- Job: keep the sensors' 3 mm leads off the rail and the tyre at each corner of a rail shuttle.
- Datum: the end of the cross wall (outward), the wall's bay-side face (backward) and the rail's top (up).
- Fixing: two M3 threads in the wall's bay-side face, 6 and 18 mm inboard of its end, 7.5 mm up.
- One lead comes down 10.5 mm outside the wall's end and 20.5 mm back, then runs inboard below the rail's top, to a hole 49 mm back. At two of the four corners a second lead comes down 10 mm outside the wall's end and 49 mm back, and runs inboard to the same hole.
- The rail's inner face is 20 mm outside the wall's end.
- The tyre's inner face is 18 mm outside it. The wheel is 100 mm in diameter, centred 104 mm back.
- An arm's fixed guide passes 15.5 mm above the rail.
- Load: only the leads' weight and vibration.
- 2,400 a year.

The load is next to nothing; the room is what's tight. A strip of 2 mm 5052, cut by laser and bent once, does the job.

One leg lies on the wall under two M3 screws and runs past its end. The other turns back alongside the tyre, with its outer face 16 mm outside the wall's end. That is 2 mm short of the tyre's inner face and 4 mm short of the rail's, and the leads hang inside it.

The strip is 11 mm high, from 2 to 13 mm above the rail, so it clears the rail by 2 mm and the arm's guide by 2.5. It ends 56 mm back. At the strip's upper edge the round of the tyre begins about 70 mm back, which leaves 14 mm. A 4 mm hole near that end takes a cable tie.

The shape is symmetric about its mid-height, so the same piece turned over fits the other side.

CAD program (CadQuery, mm):

```python
"""Cable guard.

x runs outward and y backward from the shuttle's middle, z up from the rail's underside. The wall's end lies at x = 490,
its bay-side face at y = 346 and the rail's top at z = 115.
"""

import cadquery as cq

WALL_Y = 346
CABLE_GUARD_T, CABLE_GUARD_H, CABLE_GUARD_Z, CABLE_GUARD_X, CABLE_GUARD_END = 2, 11, 122.5, (466, 505), 402  # keeps the sensors' leads off rail and tyre
CABLE_TIE_D, CABLE_TIE_AT = 4, 8
CLEARANCE = {3: 3.4, 4: 4.5, 5: 5.5, 6: 6.6, 8: 9, 10: 11, 12: 13}

CABLE_GUARD_SCREWS = [(CABLE_GUARD_X[0] + x, CABLE_GUARD_Z) for x in (6, 18)]

inner_x = CABLE_GUARD_X[1] - CABLE_GUARD_T / 2
outer_x = CABLE_GUARD_X[1] + CABLE_GUARD_T / 2
outer_y = WALL_Y - CABLE_GUARD_T
bend_x = inner_x - CABLE_GUARD_T
bend_y = WALL_Y + CABLE_GUARD_T

# The section of bent sheet
strip = (
    cq.Workplane("XY", origin=(0, 0, CABLE_GUARD_Z))
    .moveTo(CABLE_GUARD_X[0], outer_y)
    .lineTo(bend_x, outer_y)
    .tangentArcPoint((outer_x, bend_y), relative=False)
    .lineTo(outer_x, CABLE_GUARD_END)
    .lineTo(inner_x, CABLE_GUARD_END)
    .lineTo(inner_x, bend_y)
    .tangentArcPoint((bend_x, WALL_Y), relative=False)
    .lineTo(CABLE_GUARD_X[0], WALL_Y)
    .close()
    .extrude(CABLE_GUARD_H / 2, both=True)
)

# Screw holes
strip = (
    strip.copyWorkplane(cq.Workplane("XZ", origin=(0, outer_y, 0)))
    .pushPoints(CABLE_GUARD_SCREWS)
    .hole(CLEARANCE[3], CABLE_GUARD_T)
)

# Cable tie hole
strip = (
    strip.copyWorkplane(cq.Workplane("YZ", origin=(outer_x, 0, 0)))
    .pushPoints([(CABLE_GUARD_END - CABLE_TIE_AT, CABLE_GUARD_Z)])
    .hole(CABLE_TIE_D, CABLE_GUARD_T)
)

result = strip
```
